- Turns a motor's rotation into a shaker table's 3 mm circle, up to 1500 rpm.
- Datum: axis of the table's ball bearing, at the bearing's lower face.
- Bearing: 17 x 26 x 5; inner ring Ø19.9 outside. The table's underside is level with its lower face.
- Motor shaft: Ø8, axis at y -1.5, passing right through; a flat faces -y.
- Above the bearing: a ring 3 mm high, then a balance weight whose two M3 screws (x ±3.9, y 4.3) must clamp ring and bearing.
- Below: a second weight, 3 mm thick, with M3 screws at x ±12, y 0. Fixed screw heads lie 14.4 mm under the datum; the weight must clear them by 2 mm.
- At top speed the weights pull with 67 and 27 N, the table with 37 N; torque 0.1 N·m.
- The shaft grip must be reachable from the side.
- 1,500 a year.

This is a turned part with one bore off its axis. Free-cutting steel suits that and takes small threads well. Journal, shoulder and hub are turned about the bearing's axis; the 8 mm bore is then made 1.5 mm beside it, to 0.02 mm, since this offset is the table's throw. It leaves 3 mm of wall in the journal.

The bearing slips on with 0.01 mm and rests on a 19.5 mm shoulder, which touches only the inner ring. The shoulder is 2 mm high and keeps the hub off the table. With the 7 mm hub that makes 9 mm, so the lower weight clears the screw heads by 2.4 mm.

Overall height is 16.8 mm, 0.2 less than hub, shoulder, bearing and ring together. The upper weight therefore clamps the ring and never lands on the eccentric. The hub is 31 mm across, which leaves 2 mm outside the lower screws' threads and 10 mm of length for an M4 set screw onto the shaft's flat.

CAD program (OpenSCAD, mm):

```openscad
// Eccentric. Turned about its journal; the motor shaft's bore lies one throw off that axis.
// z = 0 is the hub's underside; the brief's datum, the bearing's lower face, is at z = 9.

$fn = 96;

THROW = 1.5;
SHAFT_D = 8;
MAIN_BEARING = [17, 26, 5];
SLIP = 0.01;
HUB_D = 31;
HUB_H = 7;
HUB_STEP_D = 19.5;
HUB_STEP_H = 2;
HUB_SCREWS = 24;
SPACER_H = 3;
CLAMP_GAP = 0.2;
TOP_SCREWS = [3.9, 4.3];
TOP_THREAD = 6;
TOP_DRILL = 7.5;
ECCENTRIC_H = HUB_H + HUB_STEP_H + MAIN_BEARING[2] + SPACER_H - CLAMP_GAP;
HUB_HOLES = [for (i = [-1, 1]) [i * HUB_SCREWS / 2, 0]];
TOP_HOLES = [for (i = [-1, 1]) [i * TOP_SCREWS[0], TOP_SCREWS[1]]];
CHAMFER = 0.4;
eps = 0.01;

module body() {
    hub_r = HUB_D / 2;
    step_r = HUB_STEP_D / 2;
    journal_r = (MAIN_BEARING[0] - SLIP) / 2;
    rotate_extrude()
        polygon([
            [0, 0],
            [hub_r - CHAMFER, 0],
            [hub_r, CHAMFER],
            [hub_r, HUB_H - CHAMFER],
            [hub_r - CHAMFER, HUB_H],
            [step_r, HUB_H],
            [step_r, HUB_H + HUB_STEP_H],
            [journal_r, HUB_H + HUB_STEP_H],
            [journal_r, ECCENTRIC_H - CHAMFER],
            [journal_r - CHAMFER, ECCENTRIC_H],
            [0, ECCENTRIC_H]
        ]);
}

module top_hole() {
    translate([0, 0, -TOP_DRILL])
        cylinder(r = 1.25, h = TOP_DRILL);
    translate([0, 0, -TOP_THREAD])
        cylinder(r = 1.5, h = TOP_THREAD + eps);
}

difference() {
    body();
    translate([0, -THROW, -eps])
        cylinder(d = SHAFT_D, h = ECCENTRIC_H + 2 * eps);
    for (p = HUB_HOLES)
        translate([p[0], p[1], -eps])
            cylinder(r = 1.5, h = HUB_H + 2 * eps);
    for (p = TOP_HOLES)
        translate([p[0], p[1], ECCENTRIC_H])
            top_hole();
    translate([0, 0, HUB_H / 2])
        rotate([90, 0, 0])
            cylinder(r = 2, h = HUB_D);
}
```
